This lever hangs a boom saddle on its lifting chains and catches it on a toothed rack if they go slack. Sixty a year.

Datum: its pivot, a 24.8 mm pin between cheeks 26 mm apart; x points away from the rack. The chains' fork, 27.4 mm wide inside, pulls up on a 19.8 mm pin at x 46.3 and closes 26 mm above it. That pull, 7.2 kN, holds the lever against a stop face at x 20, which starts 42 mm below the pivot. A spring plunger pushes it off at 77 mm below.

The leg hangs in a slot 30 mm wide, open at the top, with its floor 202 mm below the pivot. The rack is 25 mm thick, with level tooth tops from x −65 to −50, every 40 mm. A switch feeler touches the underside at x −28, 180 mm down. A catch loads the tip with 17 kN.

The lever must hang clear under load and reach a tooth when slack. Its tip rests at x −44, which clears the teeth by 6 mm, and a swing of 6.7° takes it to their root. The sole is sloped by that same angle, so it lands flat on the tooth, over 15 × 25 mm.

The tooth pushes up on the rack's side of the pivot, which drives the lever further in: it can't be thrown out.

The neck above the tip is about 20 mm wide at its narrowest. There, 17 kN × 29 mm less the root's 5.6 kN × 28 mm leaves some 340 N m, and with the direct thrust the stress is about 230 MPa. Mild steel would be at its yield point, so the pawl is 42CrMo4.

It is laser cut from 25 mm plate, which fits fork, cheeks and slot. The pin holes are reamed to 25 and 20 mm for a free swing, and the tip is hardened against the teeth.

The model, in CadQuery:

```python
"""Pawl, drawn lying flat: the pivot's axis is Z, X points away from the rack, and Y is up when it hangs."""

import math
import cadquery as cq

COL_X = 300
CATCH_ROOT = 30
CHAIN_PITCH = 25.4
SPROCKET_TEETH = 25
SPROCKET_R = CHAIN_PITCH / 2 / math.sin(math.pi / SPROCKET_TEETH)
LIFT_X = 190
OUTER_STRAND = LIFT_X + SPROCKET_R
SADDLE_T = 40
SADDLE_X = 225
PAWL_T = 25
PAWL_PIN = 25
YOKE_PIN = 20
PAWL_X = SADDLE_X + SADDLE_T / 2
PAWL_EYE = OUTER_STRAND - PAWL_X
PAWL_TIP, PAWL_SOLE = (-44, -182), 30  # from the pivot
PAWL_SWING = math.degrees(math.asin((PAWL_X - COL_X / 2 - CATCH_ROOT) / math.hypot(*PAWL_TIP)) - math.atan(PAWL_TIP[0] / PAWL_TIP[1]))
PAWL_SLOPE = math.tan(math.radians(PAWL_SWING))  # the sole lands flat on a tooth
YOKE_T = 40


def make_pawl():
    # The leg hangs in the saddle's slot
    heel, eye_end, (x, z) = SADDLE_T / 2, PAWL_EYE + YOKE_T / 2, PAWL_TIP
    outline = [(eye_end, 22), (-22, 22), (-22, -150), (x, z + 6), (x, z), (x + PAWL_SOLE, z + PAWL_SOLE * PAWL_SLOPE),
               (heel, -110), (heel, -24), (eye_end, -20)]
    return (
        cq.Workplane("XY")
        .polyline(outline).close()
        .extrude(PAWL_T)
        .edges("|Z")
        .filter(lambda e: e.Center().y > z + 10 and e.Center().x < eye_end - 1)
        .fillet(8)
        .faces(">Z").workplane(origin=(0, 0, 0))
        .hole(PAWL_PIN)
        .faces(">Z").workplane(origin=(PAWL_EYE, 0, 0))
        .hole(YOKE_PIN)
    )


result = make_pawl()
```
